A follower disc pushes grease out of a cartridge and slides on a steel rod. This part is the follower's hub: it runs on the rod, holds the disc and controls an air vent.

Heights from the face where the rod's Ø10 washer lifts the hub:
- Rod Ø8 h6. With the washer touching, a Ø6.5 neck reaches from 0 to 14 and tapers to Ø8 at 17. Pushed home, the rod sits 7 mm lower with the cartridge empty, and up to 227 mm lower with it full.
- Washer touching: air must pass from below the disc to above it. Rod home: no paste or air may pass.
- Plastic disc: web from 9.1 to 12.5, hole Ø14.1. From below, a recess Ø16.4 × 2 takes a 14 × 1.5 O-ring, which must go on uncut. The disc is to be clamped firmly but removable. Room below the web: Ø27.
- At the top of the stroke, a fixed stop stands at 34.5.
- Pull 300 N, lifting the hub against that stop.
- 250 a year.

The hub slides on hard steel, needs fine bores and a spanner grip. Brass C360 hexagon bar gives all three: it runs well on the rod, cuts cleanly, and its own 17 mm flats serve as the shoulder above the disc. An M12 × 1 thread below takes a nut and washer. A Ø14 seat as long as the web is thick, 3.4 mm, would let the nut draw the washer against brass and could leave the disc loose. The seat is therefore 0.3 mm shorter, with its lower shoulder at 9.4, so that the washer bears on the disc even with ±0.1 mm on both parts. The nut is then tightened to 1.5 N m and locked with threadlocker, as only 1.4 mm of plastic lies over the recess.

The bore is Ø8.1. An inner groove, Ø10.5 × 2, centred at 11.5, holds the rod's 7.8 × 1.5 O-ring. With the rod lifted, its neck lies under the ring. Air enters by a 3 mm wide notch across the lower end, passes the neck and leaves by a Ø2 cross hole at 15. Rod home, the ring grips full diameter and shuts the way.

The disc's O-ring runs on a Ø14 seat, squeezed to 1.2 mm. A rounded 20° cone, 0.6 long, leads it on without cutting. The cone's lower edge lies inside the recess, where the 1.5 mm cord has only 1.4 mm of room, so it is rounded to 0.3 mm.

A Ø10.5 tube reaches up to the stop. Under 300 N, the washer bears on about 21 mm² of the notched end, at 14 MPa.

The model, in CadQuery:

```python
"""Guide sleeve. z = 0 is the middle of the rod's O-ring, 11.5 above the lower end, from which the brief's heights run."""

import math
import cadquery as cq

EDGE = 0.3
CUP_DEPTH = 20
CARTRIDGE_RIM_T = 1
SEAT_GASKET_SET = 1.7
CARTRIDGE_Z = -CUP_DEPTH + SEAT_GASKET_SET
FERRULE_Z = CARTRIDGE_Z + CARTRIDGE_RIM_T
FERRULE_SEAT = 4
BARREL_L = 270
BARREL_Z = FERRULE_Z + FERRULE_SEAT
BARREL_TOP = BARREL_Z + BARREL_L
GUIDE_END = 20
STROKE = 220
DISC_SHOULDER = 11
DISC_WEB_LOW = 2.4
DISC_WEB_TOP = 1
FOLLOWER_Z = FERRULE_Z + DISC_SHOULDER  # run empty, the disc rests on the cartridge's flange
WASHER_T = 1.5
SLEEVE_BORE = 8.1
SLEEVE_THREAD = 12
SLEEVE_END = 11.5
SLEEVE_SEAT_D, SLEEVE_AF, SLEEVE_HEX_H, SLEEVE_TUBE_D = 14, 17, 6, 10.5
SLEEVE_LEAD_L, SLEEVE_LEAD_ANGLE, SLEEVE_LEAD_RADII = 0.6, 20, (0.3, 0.5)  # leads the disc's O-ring onto its seat
SLEEVE_SHOULDER = DISC_WEB_LOW - 0.3  # the seat stops short of the web's underside, so that the washer bears on the disc
SLEEVE_GROOVE_D, SLEEVE_GROOVE_W = 10.5, 2
SLEEVE_TOP = BARREL_TOP - GUIDE_END - STROKE - FOLLOWER_Z
VENT_NOTCH_D = 3
VENT_HOLE_D = 2
VENT_HOLE_Z = 3.5


def tan(degrees):
    return math.tan(math.radians(degrees))


def cos(degrees):
    return math.cos(math.radians(degrees))


def sleeve_lead_in():
    """(radius, z) of the cone on the O-ring's seat, from the seat's lower shoulder up; both its edges are rounded."""
    seat = SLEEVE_SEAT_D / 2
    return [(seat - SLEEVE_LEAD_L * tan(SLEEVE_LEAD_ANGLE), -SLEEVE_SHOULDER), (seat, SLEEVE_LEAD_L - SLEEVE_SHOULDER)]


def sleeve_outside():
    """(radius, z) from the threaded end up; the hexagon is the bar's own."""
    thread, relief, corner = SLEEVE_THREAD / 2, SLEEVE_THREAD / 2 - 0.75, SLEEVE_AF / 2 / cos(30)
    top = DISC_WEB_TOP + SLEEVE_HEX_H
    return [(relief, -SLEEVE_END), (thread, -SLEEVE_END + 0.75), (thread, -DISC_WEB_LOW - WASHER_T), (relief, -DISC_WEB_LOW - WASHER_T),
            (relief, -SLEEVE_SHOULDER), *sleeve_lead_in(), (SLEEVE_SEAT_D / 2, DISC_WEB_TOP), (SLEEVE_AF / 2, DISC_WEB_TOP),
            (corner + EDGE, DISC_WEB_TOP + 1), (corner + EDGE, top - 1), (SLEEVE_AF / 2, top), (SLEEVE_TUBE_D / 2, top),
            (SLEEVE_TUBE_D / 2, SLEEVE_TOP - EDGE), (SLEEVE_TUBE_D / 2 - EDGE, SLEEVE_TOP)]


section = cq.Sketch().polygon([(0, -SLEEVE_END), *sleeve_outside(), (0, SLEEVE_TOP), (0, -SLEEVE_END)])
for (r, z), radius in zip(sleeve_lead_in(), SLEEVE_LEAD_RADII):
    section = section.reset().vertices(cq.selectors.NearestToPointSelector((r, z, 0))).fillet(radius)
section = section.reset()

# The hexagon bar, bored through
bar = (
    cq.Workplane("XY")
    .workplane(offset=-SLEEVE_END)
    .polygon(6, SLEEVE_AF / cos(30))
    .circle(SLEEVE_BORE / 2)
    .extrude(SLEEVE_END + SLEEVE_TOP)
)
groove = cq.Workplane("XY").circle(SLEEVE_GROOVE_D / 2).extrude(SLEEVE_GROOVE_W / 2, both=True)

# Vent: a notch across the end, and a cross hole above the O-ring
notch = cq.Workplane("XZ").center(0, -SLEEVE_END).circle(VENT_NOTCH_D / 2).extrude(SLEEVE_AF, both=True)
cross_hole = cq.Workplane("XZ").center(0, VENT_HOLE_Z).circle(VENT_HOLE_D / 2).extrude(SLEEVE_AF, both=True)

result = (
    cq.Workplane("XZ")
    .placeSketch(section)
    .revolve(360, (0, 0, 0), (0, 1, 0))
    .intersect(bar)
    .cut(groove)
    .cut(notch)
    .cut(cross_hole)
)
```
